Background: a pallet truck's fork frame has an upright heel plate. On each side, one upright in front of it must tie the lift's cross shaft and an upper link to that plate.

Datum: the cross shaft's axis; sizes ahead of it and above it.

- Cross shaft: 30 mm. It pulls forward with 21 kN and presses vertically with 5 kN.
- Link pin: 20 mm, 4.3 mm ahead and 490 mm above; 4 kN along the link.
- Heel plate: its front face is 27 mm behind the shaft, from 80 mm below to 660 mm above.
- A box beam, 50 × 100 mm, butts against the inner side, from 550 to 650 mm above.
- A closed cover stands 52 mm ahead. It begins 202 mm above the shaft with the forks down, and 87 mm above it with them raised. 25 mm must stay free for a finger, past screw heads 3 mm high.
- With the forks down, a 30 mm pin must slide past sideways, 21.1 mm ahead and 49.7 mm below.
- 300 needed yearly.

The 21 kN pull tries to tear the shaft forward out of the part, so the eye gets the most metal. A 20 mm plate of S355 presses on the shaft with 21 000/(30 × 20) = 35 MPa, and 19 mm of metal stands in front of the bore.

Higher up the edge steps back to 24 mm ahead of the shaft. That keeps 28 mm to the cover: a finger's 25 mm and the screw heads. The plate is still 51 mm deep there, enough to cover the end of the box beam.

Below the eye the outline cuts back to 4 mm ahead of the shaft, which clears the passing pin by about 2 mm. The foot runs on down to the heel plate's lower edge, so the weld runs over almost the plate's full height.

A flat profile suits laser cutting. Both bores are reamed after welding, because they must line up with those on the other side, and have 0.5 mm lead-ins for shaft and pin.

The part in OpenSCAD (millimetres):

```openscad
// Rib. Its origin is the cross shaft.

$fn = 96;
eps = 0.01;

TOWER_BACK = 458;
POST_Y = 283;
FORK_H = 55;
FORK_TOP = 85;
HEEL = 545;
HEEL_T = 8;
HEEL_TOP = 770;
HEEL_FRONT = HEEL - HEEL_T;
FORK_LOW = FORK_TOP - FORK_H;
RIB_T = 20;
RIB_FRONT = TOWER_BACK + 28;  // ribs and beam pass a closed wall; 25 mm stay free for a finger, over the covers' screws too (ISO 13854)
LIFT = 115;
LINK = 230;
LINK_RUN = sqrt(pow(LINK, 2) - pow(LIFT / 2, 2));
SHAFT = [510, 110];
SHAFT_D = 30;
LINK_FRONT = [POST_Y, 657.5];
LINK_REAR = [POST_Y + LINK_RUN, LINK_FRONT[1] - LIFT / 2];
PIN_D = 20;
LEAD_IN = 0.5;

function unit(v) = v / norm(v);
function xy(p) = [p[0], p[1]];

// Points of the arc with radius r that rounds corner p between its neighbours a and b.
function arc(a, p, b, r) =
    let (
        u = unit(a - p),
        v = unit(b - p),
        half = acos(u * v) / 2,
        centre = p + unit(u + v) * r / sin(half),
        start = p + u * r / tan(half) - centre,
        from = atan2(start[1], start[0]),
        sweep = sign(cross(p - a, b - p)) * (180 - 2 * half),
        steps = ceil($fn * abs(sweep) / 360)
    )
    [for (i = [0:steps]) let (t = from + sweep * i / steps) centre + r * [cos(t), sin(t)]];

// A face inside corners [x, y] or rounded corners [x, y, radius].
module outline(points) {
    n = len(points);
    polygon([
        for (k = [0:n - 1])
            let (p = points[k])
            each len(p) < 3
                ? [p]
                : arc(xy(points[(k + n - 1) % n]), xy(p), xy(points[(k + 1) % n]), p[2])
    ]);
}

// Reamed H7 bore through the rib, with both mouths chamfered.
module bore(d) {
    translate([0, 0, -eps])
        cylinder(h = RIB_T + 2 * eps, d = d);
    translate([0, 0, -eps])
        cylinder(h = LEAD_IN + eps, r1 = d / 2 + LEAD_IN + eps, r2 = d / 2);
    translate([0, 0, RIB_T - LEAD_IN])
        cylinder(h = LEAD_IN + eps, r1 = d / 2, r2 = d / 2 + LEAD_IN + eps);
}

RIB_BACK = HEEL_FRONT - SHAFT[0];
RIB_BOSS = 34;
RIB_FOOT = [  // down in front of the fork, clear of the clevis pin
    [-RIB_BOSS, -24, 22],
    [-4, -38, 14],
    [-4, FORK_LOW - SHAFT[1], 8],
    [RIB_BACK, FORK_LOW - SHAFT[1]],
];

front = RIB_FRONT - SHAFT[0];
top = HEEL_TOP - 10 - SHAFT[1];

module rib() {
    difference() {
        linear_extrude(height = RIB_T)
            outline([
                [RIB_BACK, top],
                [front, top, 8],
                [front, 80, 40],
                [-RIB_BOSS, 50, 40],
                each RIB_FOOT,
            ]);
        bore(SHAFT_D);
        translate(LINK_REAR - SHAFT)
            bore(PIN_D);
    }
}

rib();
```
